A self-driving floor cleaner carries its front caster under a cross beam, and this part ties one end of that beam up to the side frame, so that the base plate doesn't have to bear the load alone. Measured from the floor midway between the drive wheels (y forward, z up), it meets the beam's upright rear face at y 248, where a 5.5 mm hole sits at z 131, and the upright front flange of the side frame at y 127, where another sits at z 280; both holes lie in one fore-and-aft plane, 9 mm from the free edge of the 20 mm wide flange. The caster pushes this end of the beam up with 150 N at worst, with frequent small shocks in dry indoor use, and 4,000 a year are needed for left and right.

Both seats are upright faces, 121 mm apart fore and aft and 149 mm in height, so the part is a slanting strut with a crank at each end. It is laser cut from 4 mm steel and bent twice, then zinc plated. The strip is 18 mm wide, which reaches just to the flange's free edge. It is symmetrical across its width, so one piece fits both sides.

Between its screws the strut carries 150 × 189/149 = 190 N. The cranks stand about 9 mm off the line between the screws, so they bend with 190 × 9.3 = 1,770 N mm. With a section modulus of 18 × 4²/6 = 48 mm³ that is 37 MPa, far below the steel's 235 MPa, which leaves room for shocks. Each end runs 9 mm past its 5.5 mm hole. The inside radius of both bends is 4 mm, equal to the thickness.

The model, in build123d:

```python
"""Nose stay. y and z are measured from the floor midway between the drive wheels; x = 0 is the middle of the strip's width."""

import functools
import math
from build123d import *

UP = (0, 0, 1)
CLEAR = {3: 3.4, 4: 4.5, 5: 5.5, 6: 6.6}  # clearance holes, ISO 273 medium
ARM_T = 4
FRAME_Y = 127
BEAM_Y = 280
BEAM_W = 64
BEAM_REAR_Y = BEAM_Y - BEAM_W / 2
STAY_W = 18
STAY_Z = (131, 280)


def shifted(corners, by, closed=True):
    """Corners (u, v) or (u, v, radius), each moved to the left of their path."""
    points, moved = [Vector(c[0], c[1]) for c in corners], []
    for k, corner in enumerate(corners):
        into, out = points[k] - points[k - 1], points[(k + 1) % len(points)] - points[k]
        if not closed:
            into, out = (out, out) if k == 0 else (into, into) if k == len(points) - 1 else (into, out)
        into, out = into.normalized(), out.normalized()
        turn = math.atan2(into.cross(out).Z, into.dot(out))
        tip = points[k] + Vector(UP).cross(into + out).normalized() * (by / math.cos(turn / 2))
        radius = corner[2] if len(corner) > 2 else 0
        moved.append((tip.X, tip.Y, radius and max(radius - math.copysign(1, turn) * by, min(radius, 0.5))))
    return moved


def rounded(corners, inset=0):
    """A face through corners (u, v) or (u, v, radius), drawn in by inset."""
    if sum(a[0] * b[1] - a[1] * b[0] for a, b in zip(corners, [*corners[1:], corners[0]])) < 0:
        corners = corners[::-1]
    corners, bends, lines = shifted(corners, inset), [], []
    points = [Vector(u, v) for u, v, _ in corners]
    for k, (_, _, radius) in enumerate(corners):
        into, out = (points[k] - points[k - 1]).normalized(), (points[(k + 1) % len(points)] - points[k]).normalized()
        half = math.radians(into.get_angle(out)) / 2
        leg, sag = radius * math.tan(half), radius * (1 / math.cos(half) - 1)
        bends.append((points[k] - into * leg, points[k] + (out - into).normalized() * sag if sag else points[k], points[k] + out * leg))
    for (start, middle, end), following in zip(bends, bends[1:] + bends[:1]):
        if (end - start).length > 1e-6:
            lines.append(Edge.make_three_point_arc(start, middle, end))
        if (following[0] - end).length > 1e-6:
            lines.append(Edge.make_line(end, following[0]))
    return Face(Wire(lines))


def band(path, left, right):
    """The face between two parallels of an open path: the section of a bent sheet or bar."""
    return rounded(shifted(path, -right, False) + shifted(path, left, False)[::-1])


def bent(points, t):
    """The section of a sheet t thick, bent at the inner points of its middle line."""
    return band([points[0], *[(u, v, 1.5 * t) for u, v in points[1:-1]], points[-1]], t / 2, t / 2)


def holes(plane, points, d, depth=None):
    """Holes through all, or to a depth on both sides of the plane."""
    with Locations(plane), Locations(*points):
        Hole(d / 2, depth)


@functools.cache
def make_nose_stay():
    low, high = STAY_Z
    front, rear = BEAM_REAR_Y - ARM_T / 2, FRAME_Y + ARM_T / 2
    with BuildPart() as stay:
        extrude(Plane.YZ * bent([(front, low - 9), (front, low + 15), (rear, high - 15), (rear, high + 9)], ARM_T), STAY_W / 2, both=True)
        for y, z in ((front, low), (rear, high)):
            holes(Plane.XZ.offset(-y), [(0, z)], CLEAR[5], ARM_T)
    return stay.part


result = make_nose_stay()
```
